The right side of a switchgear cabinet, indoors, 1,200 a year. It closes the side and ties posts, floor, bulkhead and tank together.

Positions are (y from the front posts, z from the floor), in mm.
- Cabinet: 660 deep. Deck underside at 788.5; the fascia above it has its back at y = 266.5. The side's top edge lies at z = 1,144, slopes from (370, 1,144) to (422, 1,043), then runs level to the rear. The hood follows this edge only as far as y = 452; behind it the tank's roof lies bare at z = 1,040.
- Front post, M6: (28, 24), (28, 392), (28, 748). Fascia post, M6: (286, 858); 4 mm rivets: (313, 1,108), (306, 1,082).
- Floor, 4 mm rivets: (72, 10), (390, 10). Bulkhead: (333, 142), (333, 242).
- Tank, M5: (417, 1,024), (594, 1,024), (355.5, 298). Its seats lie 2 mm inside the cabinet's side.
- Rear rail, M6 from behind: 12.5 from the side, z = 29.
- Blind grommets, 22 by 40: (355, 1,078), (388, 1,060).
- Protection: IP3X, so no opening may let in a wire of 2.5 mm.

One sheet can close the side and square up everything bolted to it. I use 2 mm DC01, cut by laser, bent along two edges and welded at one corner, then powder-coated. The 2 mm fill the space outside the tank's seats exactly.

The outline follows the cabinet. It is full depth up to 788.5 mm, steps back to the fascia above the deck, and falls along the hood's slope to 1,044 mm at the rear.

The rear edge turns inward by 26 mm, flush with the cabinet's back. This return stiffens the long edge and takes the rail's bolt in a 6.6 mm hole. The level part of the top edge turns inward too, over the tank's roof. The other edges stay flat, because posts, deck and hood back them.

All holes are cut in the same setting, so the panel also acts as the jig for the side: 6.6 mm for M6, 5.5 mm for M5 and 4.2 mm for rivets. Two slots of 22 by 40 mm take the grommets.

I cut no spare holes. Nothing would fill them, and a hole of 5.5 mm lets in the wire of 2.5 mm that IP3X keeps out. Just above the deck it would open beside the spring-driven mechanism.

A flat top edge would miss IP3X as well. The tank's end stands 6 mm inside the panel, and from y = 452 to the rear this slot would be open from above. So the edge turns inward by 26 mm. It also stands at 1,044 mm, 1 mm above the cabinet's line: the underside of the hood's foot is at z = 1,046, and an edge at 1,043 would leave 3 mm there. Now 1,046 - 1,044 = 2 mm are left under the hood, and 1,044 - 2 - 1,040 = 2 mm over the roof, too little for the wire. A slit of 1 mm frees the front end of the bend. The corner with the rear return is welded shut before coating.

The part in build123d (millimetres):

```python
"""Right panel."""

from math import atan2, cos, degrees, dist, radians, sin
from build123d import *

WIDTH, DEPTH, HEIGHT = 1180, 660, 1146
DECK_Z, FASCIA_Y, SHOULDER_Z = 790, 265, 1044
HOOD_TOP_Y, HOOD_FOOT_Y = 370, 422
SHEET = 2
SKIN = 1.5
UNDER_DECK = DECK_Z - SKIN
SEAMS = (370, WIDTH - 370)
CLEAR = {3: 3.2, 4: 4.5, 5: 5.5, 6: 6.6, 8: 9}
RIVET_HOLE = 4.2
RAIL_SCREW_Z, RAIL_SCREW_END, RAIL_SCREW_OFF = 29, 12.5, 14
RAIL_SCREWS = [(x, RAIL_SCREW_Z) for x in (RAIL_SCREW_END, *(s + k * RAIL_SCREW_OFF for s in SEAMS for k in (-1, 1)), WIDTH - RAIL_SCREW_END)]
POST_SCREWS = [(28, 24), (28, 392), (28, 748)]
FLOOR_RIVETS = [(72, 10), (390, 10)]
BULKHEAD_RIVETS = [(333, 142), (333, 242)]
TANK_SCREWS = [(417, 1024), (594, 1024), (355.5, 298)]
FASCIA_POST_SCREW, FASCIA_POST_RIVETS = (286, 858), [(313, 1108), (306, 1082)]
SIDE_GROMMETS, SIDE_GROMMET = [(355, 1078), (388, 1060)], (40, 22)
SIDE_COVER_Y = (332, 642)
SIDE_COVER_Z = (320, 570)
SIDE_COVER_CUT = 53
SIDE_COVER_FOOT = 16
LOWER_BRACKETS, LOWER_BRACKET_STUDS = (395, 606), [(19, -55), (-17, -55)]
UPPER_BRACKET_STUDS = [(308, 556), (308, 593)]
MID_Y = 501
CONTACT_T = 8
BAR_T = 10
EXTENSION_Y = MID_Y - CONTACT_T / 2 - BAR_T
EXTENSION_PLATE = [(EXTENSION_Y + side * y, z) for side in (1, -1) for y, z in [(137, 335), (137, 420), (43, 564)][::side]]
RIGHT = (1, 0, 0)
BACK = (0, 1, 0)
UP = (0, 0, 1)
CUT = Mode.SUBTRACT


def polar(r, angle, about=(0, 0)):
    return (about[0] + r * cos(radians(angle)), about[1] + r * sin(radians(angle)))


def heading(a, b):
    return degrees(atan2(b[1] - a[1], b[0] - a[0]))


def shifted(points, by):
    return [(p[0] + by[0], p[1] + by[1]) for p in points]


def widened(corners, by):
    """An anticlockwise polygon with its sides moved outward."""
    ways = [heading(a, b) for a, b in zip(corners, corners[1:] + corners[:1])]
    bends = [(after - before) % 360 for before, after in zip(ways[-1:] + ways, ways)]
    return [polar(by / cos(radians(bend / 2)), way - bend / 2 - 90, p) for p, way, bend in zip(corners, ways, bends)]


SIDE_COVER = [(SIDE_COVER_Y[0], SIDE_COVER_Z[0]), (SIDE_COVER_Y[1], SIDE_COVER_Z[0]), (SIDE_COVER_Y[1], SIDE_COVER_Z[1] - SIDE_COVER_CUT),
              (SIDE_COVER_Y[1] - SIDE_COVER_CUT, SIDE_COVER_Z[1]), (SIDE_COVER_Y[0] + SIDE_COVER_CUT, SIDE_COVER_Z[1]), (SIDE_COVER_Y[0], SIDE_COVER_Z[1] - SIDE_COVER_CUT)]
SIDE_COVER_STUDS = [polar(SIDE_COVER_FOOT, heading(a, b) - 90, polar(dist(a, b) / 2, heading(a, b), a)) for a, b in (SIDE_COVER[2:4], SIDE_COVER[4:6])]


def at_x(x):
    """The plane of (y, z), facing right."""
    return Plane.YZ.offset(x)


def at_y(y):
    """The plane of (x, z), facing the operator."""
    return Plane.XZ.offset(-y)


def outline(points, radius=0):
    """A polygon with rounded corners; a point's third number is its own radius."""
    with BuildSketch() as sketch:
        Polygon(*[p[:2] for p in points], align=None)
        for p in points:
            if r := (p[2] if len(p) > 2 else radius):
                fillet(sketch.vertices().sort_by_distance((*p[:2], 0))[0], r)
    return sketch.sketch


def windows(points, wide, high, radius=0):
    with BuildSketch() as sketch:
        with Locations(*points):
            RectangleRounded(wide, high, radius) if radius else Rectangle(wide, high)
    return sketch.sketch


def discs(points, d):
    with BuildSketch() as sketch:
        with Locations(*points):
            Circle(d / 2)
    return sketch.sketch


def pad(sketch, amount, plane=Plane.XY, taper=0, mode=Mode.ADD):
    extrude(plane * sketch, abs(amount), dir=plane.z_dir * (1 if amount > 0 else -1), taper=taper, mode=mode)


def pocket(sketch, amount, plane=Plane.XY, taper=0):
    pad(sketch, amount, plane, taper, CUT)


def drill(points, d, amount, plane=Plane.XY):
    pocket(discs(points, d), amount, plane)


def flange(a, b, out, up, t, high):
    """Bends a flange, high over all, on the edge a to b of a sheet's inside face: the sheet runs toward out, the flange toward up."""
    plane = Plane(origin=a, x_dir=out, z_dir=Vector(out).cross(Vector(up)))
    with BuildSketch() as section:
        with BuildLine():
            RadiusArc((0, -t), (2 * t, t), -2 * t)
            Polyline((2 * t, t), (2 * t, high - t), (t, high - t), (t, t))
            RadiusArc((t, t), (0, 0), t)
            Line((0, 0), (0, -t))
        make_face()
    edge = Vector(b) - Vector(a)
    extrude(plane * section.sketch, edge.length, dir=edge.normalized())


def side_panel(extension):
    with BuildPart() as panel:
        top, rear, front = HEIGHT - SHEET, DEPTH - 2 * SHEET, FASCIA_Y + SKIN
        fold, slit = SHOULDER_Z - 2 * SHEET, HOOD_FOOT_Y + 6
        pad(outline([(3, 0), (rear, 0), (rear, fold), (slit, fold), (slit, SHOULDER_Z), (HOOD_FOOT_Y, SHOULDER_Z, 3), (HOOD_TOP_Y, top, 3), (front, top), (front, UNDER_DECK), (3, UNDER_DECK)]), SHEET, at_x(0))
        flange((SHEET, rear, 0), (SHEET, rear, fold), BACK, RIGHT, SHEET, 26)
        flange((SHEET, slit + 1, fold), (SHEET, rear, fold), UP, RIGHT, SHEET, 26)  # over the tank's roof
        corner = [(rear, SHOULDER_Z - SHEET), (DEPTH - SHEET, SHOULDER_Z - SHEET), (DEPTH - SHEET, fold), (DEPTH, fold), (DEPTH, SHOULDER_Z), (rear, SHOULDER_Z)]
        pad(outline(corner), 26 - 2 * SHEET, at_x(2 * SHEET))  # the two flanges meet here; a weld shuts the gap left between their bends
        drill([*POST_SCREWS, FASCIA_POST_SCREW], CLEAR[6], SHEET, at_x(0))
        drill(FLOOR_RIVETS + BULKHEAD_RIVETS + FASCIA_POST_RIVETS, RIVET_HOLE, SHEET, at_x(0))
        drill(TANK_SCREWS, CLEAR[5], SHEET, at_x(0))
        drill(RAIL_SCREWS[:1], CLEAR[6], SHEET, at_y(DEPTH))
        pocket(windows(SIDE_GROMMETS, SIDE_GROMMET[1], SIDE_GROMMET[0], 10.5), SHEET, at_x(0))
        if extension:
            pocket(outline(widened(EXTENSION_PLATE, 2), 12), SHEET, at_x(0))
            drill(SIDE_COVER_STUDS + UPPER_BRACKET_STUDS + [p for y in LOWER_BRACKETS for p in shifted(LOWER_BRACKET_STUDS, (y, SIDE_COVER_Z[0]))], CLEAR[8], SHEET, at_x(0))
    return panel.part


part = side_panel(False)

with BuildPart() as piece:
    add(part)
    mirror(about=Plane.YZ, mode=Mode.REPLACE)

result = piece.part
```
